The upper arm of the rover's instrument arm is an aluminium tube, 38 mm across with 2 mm walls, with a joint at either end. Four of these end pieces a year connect tube and joint. The two joint axes must come out parallel, 282 mm apart.

Datum: the end face of the joint's nose, distances along the joint's axis, positive away from the joint. The nose is 48 mm across. A guard ring round it ends at -19.5 mm. The ring's six M3 screw heads, on a 68 mm circle, stand out to -17.85 mm, and at one of the two joints a head lies under the tube. The nose's end has four M4 threads on a 36 mm circle and a 4 mm dowel at 17 mm radius, standing 4 mm out. The arm tube meets the joint's axis square, at +1.5 mm, coped to fit. The far end must stay open for the screwdriver and then take a round cover with one central M4 screw. The joint peaks at 30 N m.

The tube is welded on, and welding pulls the parts out of line. So the drum is turned from 6061-T6 with its seat left at 46 mm, welded to the tube, and only then bored to 48 mm. Both seats of an arm open to the same side, so they are bored in one clamping, which makes their axes parallel. The holes in the webs are drilled in the same clamping, true to the seats.

The drum is 60 mm across, which leaves 6 mm of wall under the weld. It runs from -19 to +25 mm. The 38 mm tube covers -17.5 to +20.5, so the whole end of the tube lands on the drum. 0.5 mm stays free from the drum to the guard ring, and 0.35 mm from the tube to the ring's screw heads. On that side the finished drum is too short for the weld: only 1.5 mm of it is left beside the tube, and a 2 mm fillet would reach -19.5 mm and touch the ring. So the drum is turned 3 mm longer there, to -22 mm, and is faced to -19 mm after welding, in the clamping that bores the seats. The cut runs out to 32 mm radius and trims the fillet flush with the drum's end. The fillet keeps its throat of 1.4 mm, as the cut takes only the outer 0.5 mm of its foot. The edge is deburred but not chamfered, since a chamfer would cut into the weld. The fillet there must be kept to 2 mm, which clears the domed screw head under the tube by some 0.4 mm.

The seat takes 19 mm of the nose and ends at a 6 mm web. Four M4 screws go through the web from the open side. The dowel can carry all the torque: 30 N m at 17 mm is 1.8 kN, about 110 MPa on the 4 mm it stands in the web. Welding softens the drum to a yield of about 110 MPa, but a hole bears some 1.5 times the yield, 165 MPa, so this still holds. An M4 thread in the middle of the web holds the cover.

The part in CadQuery (millimetres):

```python
"""Arm drum. The end face of the joint's nose, the brief's datum, lies at z = 72.5; z points away from the joint."""

import cadquery as cq

CLEAR = {2.5: 2.9, 3: 3.4, 4: 4.5, 5: 5.5, 6: 6.6}  # ISO 273 clearance holes
LEAD = 0.5  # lead-in chamfer

HUB_STEP = 50
HUB_END = 72.5
NOSE_D = 48
NOSE_PCD = 36
DOWEL_D = 4
DOWEL_SLIP = 4.05
NOSE_DOWEL = (17, 0, HUB_END)
ARM_DRUM_D = 60
ARM_DRUM_END = 97.5
ARM_DRUM_WEB = 6
GUARD_T = 3
ARM_DRUM_START = HUB_STEP + GUARD_T + 0.5

web = HUB_END + ARM_DRUM_WEB

drum = (
    cq.Workplane("XZ")
    .polyline([
        (0, HUB_END),
        (NOSE_D / 2, HUB_END),
        (NOSE_D / 2, ARM_DRUM_START + LEAD),
        (NOSE_D / 2 + LEAD, ARM_DRUM_START),
        (ARM_DRUM_D / 2, ARM_DRUM_START),
        (ARM_DRUM_D / 2, ARM_DRUM_END),
        (NOSE_D / 2 + LEAD, ARM_DRUM_END),
        (NOSE_D / 2, ARM_DRUM_END - LEAD),
        (NOSE_D / 2, web),
        (0, web),
    ])
    .close()
    .revolve(360, (0, 0, 0), (0, 1, 0))
)

nose = cq.Workplane("XY", origin=(0, 0, HUB_END))
screws = nose.polarArray(NOSE_PCD / 2, 45, 360, 4).circle(CLEAR[4] / 2).extrude(ARM_DRUM_WEB)
centre = nose.circle(4 / 2).extrude(ARM_DRUM_WEB)
dowel = nose.moveTo(*NOSE_DOWEL[:2]).circle(DOWEL_SLIP / 2).extrude(ARM_DRUM_WEB)

drum = (
    drum.cut(screws)
    .cut(centre)
    .cut(dowel)
    .edges(cq.selectors.NearestToPointSelector(NOSE_DOWEL))
    .chamfer((DOWEL_D + 0.6 - DOWEL_SLIP) / 2)
)

result = drum
```
